Members choose a weight by pushing a 9.5 mm steel pin into a stack of iron plates, and pull it out again by this knob. The pin ends in a shoulder and an M8 thread, 12 mm long with a 2.5 mm relief. A ring magnet, 20 mm across, 5 mm thick and with a 10 mm bore, must lie flush in the knob's inner face, round the pin, and hold that face against the plate. At one setting the plate below juts out 22.5 mm further than the face. A hollow in it, concentric with the pin within 0.1 mm, leaves a radius of 15.5 mm. Hands are sweaty, and the knob is wiped with disinfectant daily. One for each machine, 400 a year.

Fingers want a thick end to pull on, but the hollow allows only 15.5 mm of radius near the plate. So the knob has a 25 mm neck for its first 28 mm, which clears the hollow by 2.9 mm, and then flares to a 31.75 mm head beyond the plate's edge. Total length is 42 mm.

The inner face has a pocket of 20.5 x 5 mm, where the magnet is glued flush. The pin passes through the magnet and its shoulder seats on the pocket's floor. The M8 thread runs to 20 mm from the face and the drill to 24 mm, so the pin's 12 mm end never bottoms.

I turn it from 6061-T6 aluminium bar in one chucking. Aluminium does not divert the magnet's pull from the plate, and anodising stands up to sweat.

CAD program (OpenSCAD, mm):

```openscad
// Pin knob.

$fn = 96;
eps = 0.01;

INCH = 25.4;
KNOB_D = 1.25 * INCH;
KNOB_NECK = 25;
KNOB_L = 42;
KNOB_HEAD = 9;
MAGNET_T = 5;
MAGNET_POCKET = 20.5;
KNOB_THREAD = 20;

module knob() {
    difference() {
        rotate_extrude()
            polygon([
                [0, 0],
                [KNOB_NECK / 2, 0],
                [KNOB_NECK / 2, KNOB_L - KNOB_HEAD - 5],
                [KNOB_D / 2, KNOB_L - KNOB_HEAD],
                [KNOB_D / 2, KNOB_L - 1],
                [KNOB_D / 2 - 1, KNOB_L],
                [0, KNOB_L],
            ]);
        translate([0, 0, -eps]) {
            cylinder(d = MAGNET_POCKET, h = MAGNET_T + eps);
            cylinder(d = 8, h = KNOB_THREAD + eps);  // M8
            cylinder(d = 6.8, h = KNOB_THREAD + 4 + eps);
        }
    }
}

knob();
```
